Design the pivot of a prosthetic finger's middle joint, where a nylon fingertip swings up to 108° in a nylon fork.

Measured from the joint's middle, along its axis:
1. Fork legs from 4.75 to 6.7 mm on each side, with reamed 5 mm holes. Outside, each has a recess of 7.4 mm for a head.
2. The fingertip's tongue is 9 mm wide, with a 3.6 mm slot in its middle and the same 5 mm hole.
3. A steel link passes through that slot; its edge comes within 3 mm of the axis.
4. Nothing may stand out beyond 8 mm.

The joint bears up to 220 N across the pivot. Tightening must not pinch the tongue. A technician takes the joint apart with a hex key. Sweat gets in. 600 a year.

Nylon on a thin pin wears oval, so I use the full hole: a sleeve of 4.92 mm. The fork's legs are the narrower bearing. Less the sleeve's tapered end they offer (1.95 + 1.55) × 4.92 = 17 mm² and see 220 / 17 = 13 MPa, which nylon bears. The link still clears it by about 0.5 mm.

One end has a head of 7 mm, 0.9 mm thick, in the fork's recess. The other is threaded inside for an M4 screw with a like head. The sleeve ends 0.1 mm short of the second recess's floor, so the screw can draw the legs together by 0.1 mm and then lands on steel. Of the tongue's 0.5 mm of play, 0.4 mm is always left.

The 3.3 mm tapping drill stops 10 mm from the threaded end, and the thread is over 7 mm deep. The end is tapered to find the holes. I chose 316L. 303 cuts and taps more cleanly, but its sulphides let salty sweat pit it, and sweat stands in these narrow gaps. 316L resists sweat far better. It taps more slowly and seizes more readily on a stainless screw, so the screw goes in with a low-strength thread locker.

A sleeve that is round all over and loose in the nylon turns with the screw, and the joint can then be neither tightened nor taken apart. So the head has a hex socket, 2 mm deep, for a second key of 3 mm. The socket is 3.05 mm across its flats and 3.52 mm across its corners. A 3.3 mm hole would leave only 0.11 mm of each corner to hold the key, so the hole behind the socket is 3 mm. Round the corners 0.7 mm of steel is left.

The model, in OpenSCAD:

```openscad
// Pivot sleeve, turned from stainless steel 316L.

$fn = 96;
eps = 0.01;

RUN = 0.04;  // running clearance of turned seats, taken off the shaft
SLEEVE_D = 5;
SLEEVE_HEAD_D = 7;
SLEEVE_HEAD_T = 0.9;
SLEEVE_SEAT = 6.7;
SLEEVE_BORE = 3.3;

// A hole of diameter d, going down from height z.
module bore(d, z, depth) {
    translate([0, 0, z - depth])
        cylinder(d = d, h = depth);
}

// (radius, z) points of the turned piece.
SLEEVE_OUTSIDE = [
    [SLEEVE_HEAD_D / 2 - 0.3, -SLEEVE_SEAT - SLEEVE_HEAD_T],
    [SLEEVE_HEAD_D / 2, -SLEEVE_SEAT - SLEEVE_HEAD_T + 0.3],
    [SLEEVE_HEAD_D / 2, -SLEEVE_SEAT],
    [SLEEVE_D / 2 - RUN, -SLEEVE_SEAT],
    [SLEEVE_D / 2 - RUN, SLEEVE_SEAT - 0.4],
    [SLEEVE_D / 2 - 0.2, SLEEVE_SEAT - 0.1]
];

// from the recess's floor, 0.1 beyond the sleeve's end
SLEEVE_TAP_DEPTH = 7.5;
SLEEVE_DRILL_DEPTH = 10.1;

// socket for a 3 mm key that holds the sleeve, and the hole behind it
SLEEVE_KEY = 3.05;  // across flats
SLEEVE_KEY_DEPTH = 2;
SLEEVE_KEY_BORE = 3;

module solid_section(outside) {
    polygon(concat(
        [[0, outside[0][1]]],
        outside,
        [[0, outside[len(outside) - 1][1]]]
    ));
}

difference() {
    rotate_extrude()
        solid_section(SLEEVE_OUTSIDE);

    cylinder(d = SLEEVE_KEY_BORE, h = 20, center = true);
    bore(SLEEVE_BORE, SLEEVE_SEAT, SLEEVE_DRILL_DEPTH);
    bore(4, SLEEVE_SEAT, SLEEVE_TAP_DEPTH);

    translate([0, 0, -SLEEVE_SEAT - SLEEVE_HEAD_T - eps])
        cylinder(r = SLEEVE_KEY / 2 / cos(30), h = SLEEVE_KEY_DEPTH + eps, $fn = 6);
}
```
